- Four posts tie the plastic housing of a benchtop instrument to its steel base plate. 6,000 a year.
- Below: the base plate's top face is the datum. The plate is 3 mm thick, with a 4.5 mm hole on the post's axis, reached from underneath.
- Above: a boss 10 mm across faces down, 125 mm over the datum. It holds an M4 threaded insert, 8 mm deep.
- Assembly: the posts go into the upturned housing first. The housing is then lowered over the machinery and fixed from below, with no access from the side. For service it comes off the same way, with the posts still in it.
- Load: someone may lift the machine by its housing. It weighs up to 13 kg, or 128 N; one post must be able to hold all of it.
- The machine is carried by one person, so mass counts.

Since the posts stay in the housing, each has a fixed thread on top and takes a loose screw only at the foot.

It is turned from 8 mm hexagon bar. The flats take a spanner, which is needed to tighten it into the insert. Across its corners the bar measures 9.2 mm, so its shoulder lies fully on the 10 mm boss.

- **Length:** 125 mm between the two faces, alike on all four, so the housing sits level.
- **Stud:** M4, 7 mm long, in the 8 mm insert, so it cannot bottom. A relief of 3 mm diameter at its root lets the shoulder seat flat. The full 128 N gives 128 / 7.1 = 18 MPa there.
- **Foot:** M4 thread 9 mm deep. An M4 x 10 screw through the 3 mm plate uses 7 mm of it.

Stress is low, so 6061-T6 aluminium will do. Four posts weigh about 75 g; in steel they would weigh about 217 g.

The model, in build123d:

```python
"""Pillar."""

from build123d import *

FOOT_H = 10
PILLAR_TOP = 138
BAR_AF = 8
SHEET = 3
FLOOR = FOOT_H + SHEET
UP = (0, 0, 1)


def bore(point, way, d, depth):
    return Solid.make_cylinder(d / 2, depth, Plane(point, z_dir=way))


def turned(points):
    with BuildPart(mode=Mode.PRIVATE) as part:
        with BuildSketch(Plane.XZ):
            Polygon(*points, align=None)
        revolve()
    return part.part


PILLAR_L, PILLAR_STUD, PILLAR_TAP = PILLAR_TOP - FLOOR, 7, 9

with BuildPart() as pillar:
    with BuildSketch():
        RegularPolygon(BAR_AF / 2, 6, major_radius=False)
    extrude(amount=PILLAR_L)
    with Locations((0, 0, PILLAR_L)):  # M4 stud with its relief
        add(turned([(0, 0), (1.5, 0), (1.5, 1.5), (2, 1.5), (2, PILLAR_STUD - 0.5), (1.5, PILLAR_STUD), (0, PILLAR_STUD)]))
    add([bore((0, 0, 0), UP, 4, PILLAR_TAP), bore((0, 0, 0), UP, 3.3, PILLAR_TAP + 3)], mode=Mode.SUBTRACT)

result = pillar.part
```
